This is the floor of a cleaning robot's chassis; nearly everything stands on it or hangs under it. Datum: x from the middle, y from the drive axle toward the tail, z from the ground, in mm.

- Top face at z 266. Brush motors below reach z 232.
- Tower on top: M6 screws at x ±222, y −205, −40 and 130. It brings 730 N.
- Four lift posts with 12 mm pilots at x ±38, y −197 and 133. They must stand upright.
- Lift actuators and a moving 38 mm hose pass at x ±26, y −223 to −133, and at x −37 to 26, y 69 to 239.
- Side covers meet faces at x ±268, with M5 screws at y −66 and 74, z 250.
- Small units take eighteen M4 and four M3 screws.
- Two batteries of 5.4 kg each stand on it; their straps take M6 screws at x ±120, y 240.
- The front bracket's M5 screws come from below at x ±152, y −334. A key reaches the scanner's screws from above at x ±20, y −332.
- Surrounding covers leave x ±292, y −400 to 344.
- Wet indoor use; 1,000 a year.

One flat sheet can carry all these positions, so I laser cut it from 4 mm mild steel and powder coat it with the frame welded to it. No die is needed.

The thickness comes from the threads. M4 has a pitch of 0.7 mm, so 4 mm gives 5.7 turns tapped straight into the plate; 2.5 mm would give 3.6. Larger screws get clinch nuts.

The four post holes are laser cut at 10 mm. After welding and coating they are bored out in one clamping and reamed to 12 mm, because the posts take their position from them. Welding can shift the holes, and a reamer alone would follow them; a coat of 0.06 mm on their walls would shut out the pilots, which have 0.03 mm of play. Grease keeps rust off the bared walls.

The outline is 708 mm long and 508 mm wide, with its corners cut back to follow the oval covers. Two edges, each 172 mm long, are bent down 30 mm. They reach x ±268, give the side covers their screw faces and stiffen the plate's long sides. The actuator and hose openings have rounded corners. Round holes for grommets let the leads and tubes through.

CAD program (build123d, mm):

```python
"""Base plate."""

import math
from build123d import *

BRUSHES = ((186, -200), (0, -262), (-186, -200))
SIDES = (1, -1)
SONAR_SIDE = 4
ARCH_SCREWS_Y = (-66, 74)
ARCH_SCREW_Z = 250
PLATE = 4
PLATE_Z = 262
TOP = PLATE_Z + PLATE  # the base plate's upper face
BASE_PLAN = ((108, -380, 20), (212, -315, 60), (254, -215, 60), (254, 120, 60), (200, 232, 80), (70, 328, 20))
SKIRT_X = 268
FRONT_Y = -350
TOWER_SCREWS = [(x, y) for x in (222, -222) for y in (-205, -40, 130)]
FRONT_SCREWS = [(x, FRONT_Y + 16) for x in (-152, 152)]
CLINCH = {4: (5.4, 7.9, 2), 5: (6.4, 8.7, 2), 6: (8.7, 11, 4), 8: (10.5, 12.7, 5.5)}  # self-clinching nuts: hole, outside, height
M4_NUT, M5_NUT, M6_NUT, M8_NUT = (CLINCH[d][0] for d in (4, 5, 6, 8))
SCANNER_Y = -342
SCANNER_HOLES = 40
SCANNER_SCREWS = [(s * SCANNER_HOLES / 2, SCANNER_Y + 10) for s in SIDES]
SMALL_GROMMET = 10
GROMMET = 16
MOTOR_GROMMET = 30
LOOM_GROMMET = 40
WATER_WAY = (-36, 48)
DRIP_WAY = (165, -150)
MOTOR_LEADS = (*BRUSHES, (38, 24), WATER_WAY, DRIP_WAY)
SENSOR_LEADS = ((53, -270), (-53, -270))
LEAD_Z = 248
NOZZLES = [(x - math.copysign(54, x), y) for x, y in BRUSHES]
DECK_Y = -197
SQUEEGEE_Y = 133
POST_X = 38
POST_PILOT = 12
POSTS = [(x, y) for y in (DECK_Y, SQUEEGEE_Y) for x in (POST_X, -POST_X)]
HOSE_SLOT = ((-26, SQUEEGEE_Y - 64, 12), (26, SQUEEGEE_Y - 64, 12), (26, 239, 30), (-37, 239, 24), (-37, 185, 12), (-26, 170, 12))  # it passes the base plate here, behind the actuator
BATTERY_X = 120
BATTERY_Y = 126
STRAP_SCREWS = [(s * BATTERY_X, BATTERY_Y + 114) for s in (1, -1)]
HOOD_SCREWS = [(x, y) for x in (-190, 190) for y in (-112, -18)]
BOARD_AT = (-90, -65)
BOARD_HOLES = (140, 94)
STRAINER_AT, STRAINER_SCREWS = (-82, 266), 52  # it hangs under the base plate, where a hand reaches it from behind
UNITS = {"Wheel driver": ((92, -65), (130, 96, 32), (142, 0)), "Converter": ((-140, -268), (64, 58, 28), (76, 0)), "Water pump": ((90, -188), (46, 82, 52), (0, 94)),
         "Water valve": ((160, -268), (34, 30, 56), (46, 0)), "Manifold": ((-80, -202), (20, 68, 22), (0, 80)), "Isolator": ((0, 296), (56, 40, 95), (68, 0)),
         "Contactor": ((-152, 190), (44, 44, 58), (56, 0)), "Fuse block": ((-108, 242), (60, 24, 26), (72, 0))}
ON_SHELF = ("Contactor", "Fuse block")


def tan(degrees):
    return math.tan(math.radians(degrees))


def both(points):
    """A symmetric outline from its half at +x."""
    return [*points, *((-p[0], *p[1:]) for p in reversed(points))]


def box(u0, v0, u1, v1, radius=0):
    return [(u0, v0, radius), (u1, v0, radius), (u1, v1, radius), (u0, v1, radius)]


def outline(points, grow=0.0):
    """A closed outline through (u, v) or (u, v, corner radius), its sides moved outward by grow."""
    spots = [Vector(p[0], p[1]) for p in points]
    hand = math.copysign(1, sum(a.cross(b).Z for a, b in zip(spots, spots[1:] + spots[:1])))
    corners = []
    for k, p in enumerate(spots):
        a, b = (p - spots[k - 1]).normalized(), (spots[(k + 1) % len(spots)] - p).normalized()
        turn = math.atan2(a.cross(b).Z, a.dot(b))
        p += Vector(a.Y + b.Y, -a.X - b.X) * (hand * grow / (1 + a.dot(b)))
        r = points[k][2] if len(points[k]) > 2 else 0
        r = r and max(r + grow * math.copysign(1, hand * turn), 0.5)
        leg = r * math.tan(abs(turn) / 2)
        corners.append((p - a * leg, p + (b - a).normalized() * (r / math.cos(turn / 2) - r) if r else None, p + b * leg))
    edges = []
    for (start, middle, end), after in zip(corners, corners[1:] + corners[:1]):
        edges += [Edge.make_three_point_arc(start, middle, end)] if middle is not None else []
        edges += [Edge.make_line(end, after[0])] if (after[0] - end).length > 1e-6 else []
    return Wire(edges)


def profile(points, grow=0.0):
    """The outline as a face, to add to a sketch."""
    return Face(outline(points, grow))


def prism(plane, points, depth, draft=0.0, grow=0.0):
    """The outline drawn out from the plane; with draft it widens as it goes."""
    if not draft:
        return Solid.extrude(plane * profile(points, grow), plane.z_dir * depth)
    return Solid.make_loft([plane * outline(points, grow), plane.offset(depth) * outline(points, grow + abs(depth) * tan(draft))], ruled=True)


def peg(at, way, d, length, draft=0.0):
    """A boss, well or pin that starts at a point with diameter d, and widens by its draft."""
    plane = Plane(at, z_dir=way)
    return Solid.make_cone(d / 2, d / 2 + length * tan(draft), length, plane) if draft else Solid.make_cylinder(d / 2, length, plane)


def fold(line, t):
    """The section of a bent sheet: line is one face, the metal lies to its left, and each bend has the inside radius t."""
    spots, near, far = [Vector(*p) for p in line], [], []
    for k, p in enumerate(spots):
        a = (p - spots[k - 1] if k else spots[1] - p).normalized()
        b = (spots[k + 1] - p).normalized() if k + 1 < len(spots) else a
        q = p + Vector(-a.Y - b.Y, a.X + b.X) * (t / (1 + a.dot(b)))
        turn = round(a.cross(b).Z, 6)
        near.append((p.X, p.Y, turn and (2 * t if turn > 0 else t)))
        far.append((q.X, q.Y, turn and (t if turn > 0 else 2 * t)))
    return near + far[::-1]


def bore(points, way, d, depth):
    """Holes that start at the points. A tapped hole has its thread's major diameter."""
    return [peg(p, way, d, depth) for p in points]


def front(y):
    """The plane at y, seen from the nose: u is x, v is z, and it faces forward."""
    return Plane.XZ.offset(-y)


def mirrored(shape):
    return shape.mirror(Plane.YZ)


def corners_of(at, along_x, along_y):
    return [(at[0] + i * along_x / 2, at[1] + j * along_y / 2) for i in (-1, 1) for j in (-1, 1)]


def unit_screws(on_shelf):
    return [(x + s * dx / 2, y + s * dy / 2) for name, ((x, y), _, (dx, dy)) in UNITS.items() if (name in ON_SHELF) == on_shelf for s in (1, -1)]


def cut_holes(*groups):
    """In a sketch: round holes, each group a diameter and its places."""
    return [Pos(*p) * Face(Wire.make_circle(d / 2)) for d, places in groups for p in places]


STRAINER_FEET = [(STRAINER_AT[0] + s * STRAINER_SCREWS / 2, STRAINER_AT[1]) for s in SIDES]

with BuildPart() as plate:
    with BuildSketch(Plane.XY.offset(PLATE_Z)):
        add(profile(both(BASE_PLAN)))
        add([profile(box(-26, DECK_Y - 26, 26, DECK_Y + 64, 12)), profile(HOSE_SLOT)], mode=Mode.SUBTRACT)  # actuators and suction hose
        add(cut_holes((MOTOR_GROMMET, MOTOR_LEADS), (LOOM_GROMMET, SENSOR_LEADS), (GROMMET, NOZZLES[::2]), (POST_PILOT, POSTS), (10, SCANNER_SCREWS)), mode=Mode.SUBTRACT)
        add(cut_holes((M6_NUT, TOWER_SCREWS + STRAP_SCREWS), (5.5, FRONT_SCREWS), (4, HOOD_SCREWS + unit_screws(False) + STRAINER_FEET), (3, corners_of(BOARD_AT, *BOARD_HOLES))), mode=Mode.SUBTRACT)
    extrude(amount=PLATE)
    skirt = prism(front(ARCH_SCREWS_Y[1] + 16), fold([(SKIRT_X, ARCH_SCREW_Z - 14), (SKIRT_X, TOP), (250, TOP)], PLATE), ARCH_SCREWS_Y[1] - ARCH_SCREWS_Y[0] + 32)
    add([skirt, mirrored(skirt)])
    for s in (1, -1):
        add(bore([(s * SKIRT_X, y, ARCH_SCREW_Z) for y in ARCH_SCREWS_Y], (-s, 0, 0), M5_NUT, PLATE), mode=Mode.SUBTRACT)
        add(peg((s * SKIRT_X, SONAR_SIDE, LEAD_Z), (-s, 0, 0), SMALL_GROMMET, PLATE), mode=Mode.SUBTRACT)

result = plate.part
```
